- Seals the joint between a motor frame and its terminal box against dust and water jets (IP55). Water that gets into the box must not run down into the windings either.
- Datum: the centre of the four box screws, which stand on a 76 mm square; y points away from the cable glands.
- Above: the box's flat underside, 98 mm square with 11 mm corner radii. Round each screw a metal stop, 9.5 mm across, stands 2 mm down and rests on the frame. It must touch bare metal, as it carries the earth connection.
- Below: a pad of 100 x 96 mm (y), with a cross-shaped well, 82.6 x 58.6 and 60.6 x 82.6 mm.
- Six silicone-insulated 1.5 mm² leads in glass sleeves rise from the well at x = -22, 0 and 22 mm, in rows at y = -8 and 36 mm. They are threaded before their terminals are crimped on.
- Yearly need: 20,000.

Two leaks have to be stopped here: from outside through the joint, and from the box down the leads. A plain frame of rubber would stop only the first. So this gasket is a closed sheet across the whole well, with a hole for each lead.

It is NBR, 2.5 mm thick. The box's stops hold the joint at 2 mm, so the rubber is squeezed by 0.5 / 2.5 = 20%, however hard the screws are tightened.

The outline follows the box, 98 mm square. Four 10 mm holes let the stops through with 0.25 mm of room all round, so no rubber gets under the metal and breaks the earth path. Outside each hole 6 mm of rubber remains.

The six lead holes are 3.5 mm and grip the sleeves. The leads are still without terminals when they go through, so the holes can stay that small.

Every edge runs straight through the sheet, so a steel-rule die cuts the whole part.

The part in OpenSCAD (millimetres):

```openscad
// Box gasket.

$fn = 96;

BOX_W = 98;
BOX_CORNER = 11;
GASKET_T = 2.5;
STOP_HOLE = 10;
BOX_SCREW_SPAN = 76;
LEAD_HOLE = 3.5;
STUD_PITCH = 22;
BOARD_Y = 14;  // set back from the glands, to leave room for spreading the supply cable
TAG_REACH = 11;

function grid(dx, dy, nx = 2, ny = 2, x = 0, y = 0) =
    [for (j = [0 : ny - 1], i = [0 : nx - 1]) [x + (i - (nx - 1) / 2) * dx, y + (j - (ny - 1) / 2) * dy]];

BOX_SCREWS = grid(BOX_SCREW_SPAN, BOX_SCREW_SPAN);
LEADS = grid(STUD_PITCH, STUD_PITCH + 2 * TAG_REACH, 3, y = BOARD_Y);

module holes(places, d) {
    for (p = places)
        translate(p)
            circle(d = d);
}

module gasket() {
    linear_extrude(GASKET_T)
        difference() {
            offset(r = BOX_CORNER)
                square(BOX_W - 2 * BOX_CORNER, center = true);
            holes(BOX_SCREWS, STOP_HOLE);
            holes(LEADS, LEAD_HOLE);
        }
}

gasket();
```
